- Job: carry one rear wheel of a 60 kg draw-out circuit breaker that rolls on rails. The wheel turns on this part.
- Quantity: 6,000 a year, two per breaker.
- Support: one 3 mm steel hanger leg. Its outer face is x = 0, outward positive. The hole can be made to suit.
- Behind the leg, the breaker's casing leaves only 2 mm.
- Wheel: bore 10 mm, from x 4.8 to x 24.4. It must turn freely and stay on.
- Cradle side plate: at x 31.
- Loads: 0.15 kN of weight. When the breaker is racked out, a stop also pushes the wheel's rim forward at x 21.8 with 0.34 kN (160 contacts × 40 N × tan 6° / 2).
- Slow, occasional rolling, indoors.

With 2 mm behind the hanger there is no room for a nut or a screw head. The axle has an 8 mm tail that is spun over into a countersink, flush with the leg's inner face.

A 15 mm collar, 4.6 mm long, seats against the outer face and spaces the wheel off the leg. The journal is 9.9 mm for the 10 mm bore. An E-clip in a groove beyond the wheel keeps it on, with 0.4 mm of end play in all.

The tail is the weakest section. Even if the collar gave no support, the racking push would stress it to 0.34 kN × 21.8 mm / 50 mm³, about 150 MPa. Soft C10C takes that, and the wheel turns too slowly and seldom to call for hardening.

Collar and tail suit cold heading from wire, with the clip's groove rolled in, so 6,000 a year are made with hardly any waste.

The part in CadQuery (millimetres):

```python
"""Wheel axle, along z: the leg's outer face, x = 0 in the brief, is at z = 242.

Drawn as fitted, with its tail spun over. As made, the tail is a plain 8 mm, about 3.3 mm long, to pass the leg's hole and fill the countersink.
"""

import cadquery as cq

PLAY = 0.2
FREE = 0.1
CLIP_PLAY = 0.05
RIVET_RIM = 1
PIN_D = 10
E_CLIP = {5: (4, 9, 0.7), 6: (4, 9, 0.7), 8: (6, 12, 0.7), 10: (8, 16, 1), 12: (9, 18.5, 1.1)}  # DIN 6799 by shaft: groove, outside, thickness
CLIP_END = 2.6  # of a pin, beyond the face of its clip
SLIDE_T = 6
CARRIAGE_X = 260.8
RAIL_X = 250.5
FLANGE_PLAY = 0.7
FLANGE_T = 3
AXLE_D = 8
HANGER_X = 239
HANGER_T = 3
WHEEL_X = (RAIL_X - FLANGE_PLAY - FLANGE_T, CARRIAGE_X + SLIDE_T - 0.4)

clip = WHEEL_X[1] + PLAY
groove_d, _, clip_t = E_CLIP[PIN_D]

# A pin whose first land is spread into a countersink
axle = (
    cq.Workplane("XZ")
    .polyline([
        (0, HANGER_X),
        (AXLE_D / 2 + RIVET_RIM, HANGER_X),
        (AXLE_D / 2, HANGER_X + RIVET_RIM),
        (AXLE_D / 2, HANGER_X + HANGER_T),
        (15 / 2, HANGER_X + HANGER_T),
        (15 / 2, WHEEL_X[0] - PLAY),
        ((PIN_D - FREE) / 2, WHEEL_X[0] - PLAY),
        ((PIN_D - FREE) / 2, clip + CLIP_END),
        (0, clip + CLIP_END),
    ])
    .close()
    .revolve(360, (0, 0), (0, 1))
    .faces(">Z").edges().chamfer(0.4)
)

# DIN 6799 groove, outward of its place
groove = (
    cq.Workplane("XY", origin=(0, 0, clip))
    .circle(groove_d + 5)
    .circle(groove_d / 2)
    .extrude(clip_t + CLIP_PLAY)
)

result = axle.cut(groove)
```
